The operator reads a mower's cutting height from outside, by a pointer that swings with the lift lever. Please design that pointer. We use two per machine, 600 a year.

Datum is the lever's pivot axis and the lever's outer face. The pointer is held by two M6 threads in that face, at 34 and 52 mm from the axis. It swings from 170 to 115 degrees, measured from forward over the top. The side plate with the scale has its inner face 50 mm out. Its slots lie at radii of 109 to 129 mm, and its edge at up to 140 mm.

Two things are in the way near the low end of travel: a plate whose inner face is 38 mm out, with a screw end that stands 1 mm further in, and a beam whose nearest corner is 25 mm behind and 92 mm above the axis. There is no load but stray knocks, outdoors.

The tip must show beyond the side plate's edge at every height, so the pointer reaches to 166 mm. That leaves about 26 mm in view.

Seen from an angle, a pointer far behind its scale misreads. I therefore joggle the strip outwards by 30 mm, which brings its outer face to 34 mm: 4 mm inside the plate that it has to pass, 3 mm inside the screw end in that plate and 16 mm behind the scale.

The beam's corner sets the width of the stem. At the lowest position the corner is 16 mm from the pointer's centre line, so a stem 22 mm wide clears it by 5 mm. Past the corner the head widens to 36 mm to be seen.

It is laser-cut from 4 mm S235, bent twice and powder-coated. Two 6.6 mm holes take the screws, and two screws in line keep it from turning.

The part in build123d (millimetres):

```python
"""Height pointer."""

from math import atan2, cos, degrees, radians, sin
from build123d import *

RIGHT, LEFT = SIDES = (-1, 1)


def polar(centre, radius, angle):
    return (centre[0] + radius * cos(radians(angle)), centre[1] + radius * sin(radians(angle)))


def heading(a, b):
    return degrees(atan2(b[1] - a[1], b[0] - a[0]))


CLEAR = {3: 3.2, 4: 4.5, 6: 6.6, 8: 9, 10: 11, 12: 13, 16: 17}
POINTER_SCREWS, POINTER_T = (34, 52), 4


def rounded(corners):
    """A face through corners (x, y) or (x, y, radius)."""
    clockwise = sum(a[0] * b[1] - a[1] * b[0] for a, b in zip(corners, corners[1:] + corners[:1])) < 0
    with BuildSketch(mode=Mode.PRIVATE) as sketch:
        with BuildLine():
            Polyline([c[:2] for c in corners[::-1 if clockwise else 1]], close=True)
        make_face()
        for x, y, radius in (c for c in corners if len(c) == 3):
            fillet(sketch.vertices().sort_by_distance((x, y, 0))[0], radius)
    return sketch.sketch.face()


def folded(line, t, r):
    """The section of a sheet t thick along a centre line, with inside radius r."""
    ways = [heading(a, b) for a, b in zip(line, line[1:])]
    turns = [0] + [(b - a + 180) % 360 - 180 for a, b in zip(ways, ways[1:])] + [0]
    faces = [[polar(p, side * t / 2 / cos(radians(turn / 2)), way + turn / 2 + 90) + ((r if turn * side > 0 else r + t,) if turn else ())
              for p, way, turn in zip(line, ways[:1] + ways, turns)] for side in SIDES]
    return rounded(faces[0] + faces[1][::-1])


def holes(places, d):
    """Round holes in the sketch that is open."""
    add([Pos(x, y) * Face(Wire.make_circle(d / 2)) for x, y in places], mode=Mode.SUBTRACT)


mid, step = POINTER_T / 2, 30
with BuildPart() as part:
    with BuildSketch(Plane.XZ):
        add(folded([(POINTER_SCREWS[0] - 10, mid), (74, mid), (74, mid + step), (166, mid + step)], POINTER_T, POINTER_T))
    extrude(amount=18, both=True)
    with BuildSketch():
        add(rounded([(0, -11), (112, -11), (132, -18), (166, -18, 8), (166, 18, 8), (132, 18), (112, 11), (0, 11)]))
        holes([(r, 0) for r in POINTER_SCREWS], CLEAR[6])
    extrude(amount=step + POINTER_T, mode=Mode.INTERSECT)

result = part.part
```
